The front cover of an air cylinder closes the barrel, steadies the rod and holds an end bumper. z = 0 is the face that bears on a retaining ring; +z points into the barrel.
- Seat: 26 mm, narrowing by a 30 degree cone to the 25 mm barrel at z 4.95. A lead-in widens it up to z 1.2, where no O-ring can seal.
- Ahead of z = 0: 18 mm clear inside the ring, 4.2 mm to the body's face.
- Rod: 9.98 mm, sliding.
- Seals: rod seal 10 × 14 × 2.8 with a wiper 1.8 mm ahead of it; O-ring 23 × 1.5.
- Bumper: ring 19.9 × 12 × 4 with 20.6 mm snap beads, its free face at z 11.8, standing 2 mm proud.
- Air enters through the barrel wall at z 5.8–8.8 and must reach the piston.
- 2.5 kN outwards; 3,000 a year.

I turn the collar from 6061-T6 and anodise it, because the rod runs directly in its bore. Flange, rod bore and seal grooves come from one chucking, which keeps rod and barrel on one axis.

The flange is 25.92 mm across and 4.8 long. Its O-ring groove starts at z 1.3, past the seat's lead-in, and its 23.6 mm root squeezes the 1.5 mm cord by about 0.3 mm.

Behind the flange the nose is 23 mm across, so incoming air has 1 mm all round to reach the piston. The nose ends at z 9.8, with a pocket 2 mm deep for half the bumper. An undercut of 20.8 mm at the pocket's floor catches the bead.

Between rod seal and pocket about 4 mm of 10.03 mm bore guides the rod. A 16 mm rim reaches 1.5 mm forward through the retaining ring and shelters the wiper.

The model, in CadQuery:

```python
"""Collar. Along +Z into the barrel. Air from the front port passes round its nose."""

from math import radians, tan
import cadquery as cq

BORE = 25
EDGE, BREAK = 0.5, 0.3  # lead-in chamfer; broken edge
LEAD_ANGLE = 30  # of the flange's cone, from the axis
SEAT_D, COVER_D = 26, 25.92
RIM_D = 16
RIM_H = 1.5
RIM_BORE = 12
RIM_R = 0.8
COLLAR_L, FLANGE_L, NOSE_D, ROD_BORE = 9.8, 4.8, 23, 10.03
ROD_SEAL_Z = 0.5
ROD_SEAL_D = 14
ROD_SEAL_GROOVE_W = 3.15
COVER_ORING_Z, COVER_ORING_ROOT, COVER_ORING_W = 1.3, 23.6, 2  # the groove lies wholly past the seat's lead-in
POCKET_D, POCKET_DEPTH, UNDERCUT_D, UNDERCUT_W = 20, 2, 20.8, 1.3  # the bumper's seat


def turned(*corners):
    """A solid turned about Z from a half section through (diameter, z) corners."""
    return cq.Workplane("XZ").polyline([(d / 2, z) for d, z in corners]).close().revolve(360, (0, 0), (0, 1))


def ring(inner, outer, z, width):
    """A plain ring or groove that begins at z."""
    return turned((inner, z), (outer, z), (outer, z + width), (inner, z + width))


def flange():
    """The collar's flange. Its cone leads it in and limits its depth; the air presses it out against its ring."""
    cone = (COVER_D - BORE) / 2 / tan(radians(LEAD_ANGLE))
    return turned((0, 0), (COVER_D - 2 * BREAK, 0), (COVER_D, BREAK), (COVER_D, FLANGE_L - cone), (BORE, FLANGE_L), (0, FLANGE_L))


def pocket(face_z):
    """The undercut pocket that a bumper snaps into."""
    floor = face_z - POCKET_DEPTH
    return turned((0, floor), (UNDERCUT_D, floor), (UNDERCUT_D, floor + UNDERCUT_W), (POCKET_D, floor + UNDERCUT_W),
                  (POCKET_D, face_z - BREAK), (POCKET_D + 2 * BREAK, face_z), (0, face_z))


collar = (
    flange()
    .union(ring(0, RIM_D, -RIM_H, RIM_H))
    .union(cq.Workplane("XY").circle(NOSE_D / 2).extrude(COLLAR_L))
    .faces("<Z").edges().fillet(RIM_R)
    .faces(">Z").edges().chamfer(EDGE)
    .cut(ring(COVER_ORING_ROOT, SEAT_D, COVER_ORING_Z, COVER_ORING_W))
    .faces("<Z").workplane().hole(ROD_BORE)
    .cut(ring(0, RIM_BORE, -RIM_H, RIM_H + ROD_SEAL_Z))
    .cut(ring(0, ROD_SEAL_D, ROD_SEAL_Z, ROD_SEAL_GROOVE_W))
    .cut(pocket(COLLAR_L))
    .copyWorkplane(cq.Workplane("XY", origin=(0, 0, COLLAR_L - POCKET_DEPTH)))
    .pushPoints([(0, 0)])
    .cskHole(ROD_BORE, ROD_BORE + 2 * BREAK, 90, depth=POCKET_DEPTH)
)

result = collar
```
